Design the outer end wall of a robot's control cabinet. Operators face this side, so it carries their buttons, and the cabinet breathes through it.

Datum: middle of the bottom edge, seen from inside the cabinet.
- The wall closes a folded shell 460 wide and 436 high, whose lower corners have an outside radius of 20. It is welded to the shell and to a flat roof.
- An 80 mm fan sits inside at (90, 348), with four M4 screws on a 71.5 mm square. It blows warm air out. Fresh air must enter low down on the same wall.
- Stop button at (-150, 368) and reset button at (-150, 308), both with a 22 mm thread.
- An M4 earth stud at (170, 128).

Keep fingers out of the fan. Indoors, 150 a year.

Everything this wall does is a hole in a flat sheet, so it is one laser cut from 2 mm DC01 with no bends. The outline copies the shell's section, with both lower corners at 20, and is welded round its edge.

The fan blows through seven slots of 60 x 5 mm, narrow enough to stop a finger. They open about 2,060 mm2, less than half of the fan's own mouth. That costs some flow, and I accept it for the guard.

The inlet has 18 slots of 80 x 4 mm in three columns, between 46 and 100 mm above the bottom edge. Together they open about 5,700 mm2, so the inlet doesn't throttle the fan further. Air enters low, passes the electrics and leaves high.

The button holes are 22.3 across for the 22 mm threads. The fan's screws and the earth stud have 4.5 mm holes.

The part in CadQuery (millimetres):

```python
"""Cabinet end."""

import cadquery as cq

CLEAR = {3: 3.4, 4: 4.5, 5: 5.5, 6: 6.6, 8: 9, 10: 11, 12: 13.5}
CABINET_W = 460
CABINET_Z = 322
CABINET_H = 436
CABINET_T = 2
CABINET_R = 20
CABINET_EARTH = (170, 450)
FAN_AT = (90, 670)
STOP_AT = (-150, 690)
RESET_AT = (-150, 630)


def grid(dx, dy, at=(0, 0)):
    return [(at[0] + i * dx / 2, at[1] + j * dy / 2) for i in (-1, 1) for j in (-1, 1)]


FAN_HOLES = grid(71.5, 71.5, at=FAN_AT)

wall = (
    cq.Workplane("XY")
    .box(CABINET_W, CABINET_H, CABINET_T, centered=(True, False, False))
    .edges("|Z and <Y")
    .fillet(CABINET_R)
)

wall = (
    wall.copyWorkplane(cq.Workplane("XY", origin=(0, -CABINET_Z, 0)))
    .pushPoints([(FAN_AT[0], FAN_AT[1] + 9 * k) for k in range(-3, 4)])
    .slot2D(60, 5)
    .cutBlind(CABINET_T)
    .pushPoints([(y, 370 + 10 * k) for k in range(6) for y in (-100, 0, 100)])
    .slot2D(80, 4)
    .cutBlind(CABINET_T)
    .pushPoints([STOP_AT, RESET_AT])
    .circle(11.15)
    .cutBlind(CABINET_T)
    .pushPoints([CABINET_EARTH, *FAN_HOLES])
    .circle(CLEAR[4] / 2)
    .cutBlind(CABINET_T)
)

result = wall
```
